- Covers one side of a greenhouse robot between deck and floor, against drips and knocks.
- Datum: robot's centre, x outward, y lengthwise, z from the ground.
- Top: under the deck, z = 220. M4 screws from above at x = 154, y = -170, 0 and 170.
- Bottom: on the floor pan, top face z = 114, edge at x = 160. M4 screws from below at x = 153, y = ±50.
- Inside, frame walls at y = ±93 to ±96 reach x = 180 at z = 176.
- Wheels: centres at y = ±225.5, 165 mm in diameter, tyres' inner faces at x = 203, tops at z = 165. The wheel arches stay open.
- End covers tuck in under its ends and finish at y = ±248.
- Left and right should be one part.
- It must come off sideways with the deck in place. 200 a year.

At 200 a year, flat facets off laser and brake beat any mould. I use 1.5 mm 5052, which folds well and keeps the weight down.

The frame walls need x = 180 in the middle, while deck and floor are narrower. So the side swells to a waist at x = 189: a sloping shoulder above, two flanks below. At the hips, by the wheels, it draws in to x = 180 and leaves 23 mm to the tyres.

Shoulder and both flanks meet at one point, which a single flat blank cannot close. I leave a slit of 1.6 mm between the flanks at y = 0, and each folds on its own.

A 24 mm lip goes under the deck and two feet rest on the floor pan, all with holes for M4 clinch nuts. Five screws free the shell, and it slides outward.

Front and rear are mirror images, so the same piece, turned round, fits the other side.

Left sharp, the shoulder's upper ends run out in bare 22° points, which can cut a hand. I round both to 2 mm in the blank; that takes about 8.5 mm off each point, and the end covers still close the corner behind them.

The part in OpenSCAD (millimetres):

```openscad
// Side shell.

$fn = 96;

BELLY_Z = 112;  // undersides of tray and deck
DECK_Z = 220;
DECK_T = 2;
FRAME_T = 2;
BROW = [162, 248, DECK_Z];
HIP = [180, 150, 185];
WAIST = [189, 0, 167.5];
SILL = [160, 120, BELLY_Z + FRAME_T];
SHELL_T = 1.5;
SHELL_SEAM = 0.8;
SHELL_TOP_X = 138;
SHELL_TOP_Y = 195;
SHELL_FOOT_X = 144;
SHELL_FOOT_Y = 88;
RAIL_Z = DECK_Z + DECK_T;
BOX_X = 150;
CLINCH_SHANK = 5.4;  // shank of M4 clinch nuts
CORNER = 2;
eps = 0.01;

function unit(v) = v / norm(v);
function ahead(p) = [p.x, -p.y, p.z];

// A facet lists its sharp corners counterclockwise, seen from the side on which the metal lies.
function normal(facet) = unit(cross(facet[1] - facet[0], facet[2] - facet[1]));
function inward(facet, k) =
    unit(cross(normal(facet), facet[(k + 1) % len(facet)] - facet[k]));
function fold_angle(a, b) = acos(normal(a) * normal(b));
function setback(a, b) = 2 * SHELL_T * tan(fold_angle(a, b) / 2);

// The flat part of a facet: each edge moved inward by its setback.
function trim(facet, setbacks) = [
    for (k = [0 : len(facet) - 1])
        let (j = (k + len(facet) - 1) % len(facet),
             u = inward(facet, j), v = inward(facet, k),
             s = setbacks[j], r = setbacks[k], c = u * v)
        facet[k] + (u * (s - r * c) + v * (r - s * c)) / (1 - c * c)
];

// Arc that rounds corner p of a counterclockwise outline.
function rounded(before, p, after, r, steps = 24) =
    let (a = unit(before - p), b = unit(after - p),
         half = acos(a * b) / 2,
         centre = p + unit(a + b) * r / sin(half),
         start = atan2(a.x, -a.y))
    [for (i = [0 : steps])
        let (w = start + (180 - 2 * half) * i / steps)
        centre + r * [cos(w), sin(w)]];

module seat(at, x, z) {
    y = cross(z, x);
    multmatrix([
        [x.x, y.x, z.x, at.x],
        [x.y, y.y, z.y, at.y],
        [x.z, y.z, z.z, at.z],
        [0, 0, 0, 1]
    ]) children();
}

// Flat sheet, with a corner radius (or 0) for each corner.
module plate(flat, radii) {
    n = len(flat);
    x = unit(flat[1] - flat[0]);
    z = normal(flat);
    y = cross(z, x);
    pts = [for (p = flat) [(p - flat[0]) * x, (p - flat[0]) * y]];
    seat(flat[0], x, z)
        linear_extrude(SHELL_T)
            polygon([
                for (k = [0 : n - 1])
                    each radii[k] > 0
                        ? rounded(pts[(k + n - 1) % n], pts[k], pts[(k + 1) % n], radii[k])
                        : [pts[k]]
            ]);
}

// Bend of inner radius SHELL_T from edge m of one flat to the first edge of another,
// kept clear of the ends of edge m.
module bend(a, m, b, clear = [0, 0], steps = 24) {
    edge = a[(m + 1) % len(a)] - a[m];
    along = unit(edge);
    reach = [(b[0] - a[m]) * along, (b[1] - a[m]) * along];
    low = max(clear[0], min(reach));
    high = min(norm(edge) - clear[1], max(reach));
    angle = fold_angle(a, b);
    axis = [0, 2 * SHELL_T];
    tab = eps * [cos(angle), sin(angle)];
    outer = [for (i = [0 : steps])
        let (w = angle * i / steps) axis + 2 * SHELL_T * [sin(w), -cos(w)]];
    inner = [for (i = [steps : -1 : 0])
        let (w = angle * i / steps) axis + SHELL_T * [sin(w), -cos(w)]];
    seat(a[m] + along * high, -inward(a, m), -along)
        linear_extrude(high - low)
            polygon(concat(
                [[-eps, 0]], outer, [outer[steps] + tab],
                [inner[0] + tab], inner, [[-eps, SHELL_T]]
            ));
}

// Round holes through a wall
module holes(spots, d, through = 12) {
    for (at = spots)
        translate(at) cylinder(d = d, h = through, center = true);
}

FLANK = normal([WAIST, HIP, SILL]);
SILL_SCREWS = [for (y = [-50, 50]) [153, y, BELLY_Z]];
SHELL_SCREWS = [for (y = [-170, 0, 170]) [BOX_X + 4, y, RAIL_Z]];  // 4 mm outside the equipment box that stands on the deck, so that a driver passes it

function sill(y) = [SILL.x - FLANK.y * (y - SILL.y) / FLANK.x, y, SILL.z];

shoulder = [BROW, HIP, WAIST, ahead(HIP), ahead(BROW)];
flank = [WAIST + (HIP - WAIST) * (SHELL_SEAM / HIP.y), HIP, SILL, sill(SHELL_SEAM)];
foot = [
    sill(12),
    sill(SHELL_FOOT_Y),
    [SHELL_FOOT_X, SHELL_FOOT_Y - 2, SILL.z],
    [SHELL_FOOT_X + 4, 10, SILL.z]
];
top = [
    [BROW.x, SHELL_TOP_Y, DECK_Z],
    [BROW.x, -SHELL_TOP_Y, DECK_Z],
    [SHELL_TOP_X, -SHELL_TOP_Y, DECK_Z],
    [SHELL_TOP_X, SHELL_TOP_Y, DECK_Z]
];

brow_back = setback(shoulder, top);
waist_back = setback(shoulder, flank);
sill_back = setback(flank, foot);

shoulder_flat = trim(shoulder, [0, waist_back, waist_back, 0, brow_back]);
top_flat = trim(top, [brow_back, 0, 0, 0]);
flank_flat = trim(flank, [waist_back, 0, sill_back, 0]);
foot_flat = trim(foot, [sill_back, 0, 0, 0]);

difference() {
    union() {
        plate(shoulder_flat, [2, 0, 0, 0, 2]);  // the points at the shoulder's upper ends, which could cut a hand
        plate(top_flat, [0, 0, CORNER, CORNER]);
        bend(shoulder_flat, 4, top_flat);
        for (m = [0, 1])
            mirror([0, m, 0]) {
                plate(flank_flat, [0, 0, 0, 0]);
                plate(foot_flat, [0, 0, CORNER, CORNER]);
                bend(shoulder_flat, 1, flank_flat, [0, SHELL_T]);
                bend(flank_flat, 2, foot_flat);
            }
    }
    holes(concat(SHELL_SCREWS, SILL_SCREWS), CLINCH_SHANK);
}
```
